Each robot has two brush halves, so 40,000 of these are needed a year: the rigid body, 125 mm long, that carries a soft finned skin and turns at about 120 rpm under water. The skin is a wrap of 49.4 mm bore that the owner changes by hand; its two edges meet in a pair of beads, together 5.7 mm wide at the neck and 9.1 mm at the widest, 21.4 mm from the axis, reaching in to about 20 mm. Polycarbonate end caps are bonded in with plugs of 44.9 mm diameter, 12 mm deep, each slotted for keys: one slot is 14 mm wide, and two of 2.2 mm lie 120° to either side of it. Scrubbing takes about 0.2 N m, and a jammed brush up to 1.1 N m.

The owner has to fit the skin without tools, so the core holds it by shape: a dovetail groove along its whole length takes the two beads. Once both are in, each keeps the other from slipping out, and the groove carries the torque.

The rest is a tube, 51 mm across in the middle and 49.5 mm at the ends. It parts in the middle and tapers both ways, so the two mould halves draw off along the axis and no parting line runs along the groove. The groove widens slightly toward both ends for the same reason.

The groove cuts right through the wall, so a channel 14.8 mm wide in the middle and 13.6 mm at the ends backs it on the inside. That channel and two ribs in each end also key the caps, so the bond does not carry a jam's 1.1 N m alone. ABS moulds well and bonds readily to polycarbonate.

The model, in CadQuery:

```python
"""Brush core."""

import math
import cadquery as cq

BRUSH_IN = 5.5
BRUSH_OUT = 130.5
CORE_R = 25.5
SKIN_BORE_R = 24.7
GROOVE = (2.9, 4.6, 21.4, 19.6)
CHANNEL_W = 7.4
DRAFT = 0.55


def slope(degrees):
    return math.tan(math.radians(degrees))


def block(x0, x1, width, z0, z1):
    """A block drawn at z0 and narrowing toward z1 by the draft."""
    d = abs(z1 - z0) * slope(DRAFT)
    return (
        cq.Workplane("XY", origin=((x0 + x1) / 2, 0, z0))
        .rect(x1 - x0, width)
        .workplane(offset=z1 - z0)
        .rect(x1 - x0 - 2 * d, width - 2 * d)
        .loft(ruled=True)
    )


def groove_outline(grow=0):
    """The groove's section, with every side moved outward."""
    mouth, room, ledge, floor = GROOVE
    neck = SKIN_BORE_R - 0.4
    shift = grow * math.tan(math.atan2(room - mouth, neck - ledge) / 2)
    half = [
        (CORE_R + 1 + grow, mouth + grow),
        (neck + shift, mouth + grow),
        (ledge + shift, room + grow),
        (floor - grow, room + grow),
    ]
    return half + [(x, -y) for x, y in half[::-1]]


def groove(z0, z1):
    """The groove drawn at z0 and widening toward z1 by the draft."""
    return (
        cq.Workplane("XY", origin=(0, 0, z0))
        .polyline(groove_outline())
        .close()
        .workplane(offset=z1 - z0)
        .polyline(groove_outline(abs(z1 - z0) * slope(DRAFT)))
        .close()
        .loft(ruled=True)
    )


def make_brush_core():
    """A tube with a grooved channel for the skin's beads, and two key ribs in each end."""
    middle, floor = (BRUSH_IN + BRUSH_OUT) / 2, GROOVE[3]
    core = (
        cq.Workplane("XZ")
        .polyline([
            (CORE_R - 3, BRUSH_IN + 0.5),
            (CORE_R - 2.6, BRUSH_IN),
            (CORE_R - 0.75, BRUSH_IN),
            (CORE_R, middle),
            (CORE_R - 0.75, BRUSH_OUT),
            (CORE_R - 2.6, BRUSH_OUT),
            (CORE_R - 3, BRUSH_OUT - 0.5),
            (CORE_R - 3.8, middle),
        ])
        .close()
        .revolve(360, (0, 0, 0), (0, 1, 0))
    )
    for end in (BRUSH_IN + 3, BRUSH_OUT - 3):
        rib = block(CORE_R - 6.5, CORE_R - 1.8, 3, middle, end)
        for angle in (120, 240):
            core = core.union(rib.rotate((0, 0, 0), (0, 0, 1), angle))
    for end in (BRUSH_IN, BRUSH_OUT):
        core = core.union(block(floor - 3, CORE_R - 2, 2 * CHANNEL_W, middle, end))
    for end in (BRUSH_IN - 1, BRUSH_OUT + 1):
        core = core.cut(groove(middle, end))
    return core


result = make_brush_core()
```
